Background: in a pastry cutter with five wheels side by side, each wheel spins on a bush held between two eyes of a steel arm. The axle holds this group together for the life of the tool.

- The eyes have a 6 mm bore, are 10 mm across outside and 3.8 mm wide each. The 1.0 mm bush between them also has a 6 mm bore, so the stack is 8.6 mm wide.
- The axle must clamp the eyes on the bush. The wheel itself is 0.9 mm thick and stays free.
- It goes in from one side, once wheel, bush and arm are in place.
- Neighbouring arms must close to 11.2 mm centres, so the two ends of an axle may together stand out 2.6 mm at most.
- The wheel's load is up to 25 N.
- Hot washing, flour and butter.
- Yearly need: 250,000.

A permanent clamp fitted from one side points to a rivet. It is cold headed from 304 stainless wire, which stays soft enough to roll over and does not rust in the wash.

The 5.9 mm shank fills the 6 mm bores with 0.1 mm to spare. Strength does not set its size: 25 N over two shear planes of 27 mm² is under 1 MPa.

The head is 8 mm across and 1.4 mm high, and bears on a 1 mm ring of the eye round the bore. The tail has a 4.4 mm hollow, so only a thin wall is rolled outward, to 7.5 mm across and 1.2 mm high. The two ends stand out 2.6 mm together, which is all that is allowed: with the tool shut, each axle meets the next, so neither end may be made higher. The clamping force runs through eyes and bush and never reaches the wheel.

CAD program (CadQuery, mm):

```python
"""Axle."""

import cadquery as cq

AXLE_D = 5.9
ARM_W = 10
TAPER = 0.7  # each prong runs inward by this, which leaves room for the axle's ends when the tool is shut
EYE_W = ARM_W - 2 * TAPER
AXLE_HEAD_D, AXLE_HEAD_H = 8, 1.4
AXLE_ROLL_D, AXLE_ROLL_H, AXLE_HOLLOW_D = 7.5, 1.2, 4.4
HOLLOW_IN, HOLLOW_CONE = 0.4, 0.4  # the hollow's reach into the joint
MOUTH_R = 0.4
NECK_R = 0.15


def neck(rivet):
    """The edge where the shank leaves the head."""
    return rivet.faces("-Z").faces(">Z").edges(cq.selectors.RadiusNthSelector(0))


def hollow(part, grip, roll_h, d):
    """Rounds a rivet's rolled end and sinks the hollow into it."""
    bore = (
        cq.Workplane("XZ")
        .polyline([
            (0, -grip - roll_h),
            (d / 2, -grip - roll_h),
            (d / 2, HOLLOW_IN - grip),
            (0, HOLLOW_IN - grip + HOLLOW_CONE),
        ])
        .close()
        .revolve(360, (0, 0), (0, 1))
    )
    rivet = part.faces("<Z").edges().fillet(0.9 * roll_h).cut(bore)
    return rivet.faces("<Z").edges(cq.selectors.RadiusNthSelector(0)).fillet(MOUTH_R)


axle = (
    cq.Workplane("XY")
    .circle(AXLE_HEAD_D / 2)
    .extrude(AXLE_HEAD_H)
    .faces(">Z")
    .edges()
    .fillet(0.75 * AXLE_HEAD_H)
    .union(cq.Workplane("XY").circle(AXLE_D / 2).extrude(-EYE_W))
)
axle = neck(axle).fillet(NECK_R)
axle = axle.union(
    cq.Workplane("XY", origin=(0, 0, -EYE_W)).circle(AXLE_ROLL_D / 2).extrude(-AXLE_ROLL_H)
)

result = hollow(axle, EYE_W, AXLE_ROLL_H, AXLE_HOLLOW_D)
```
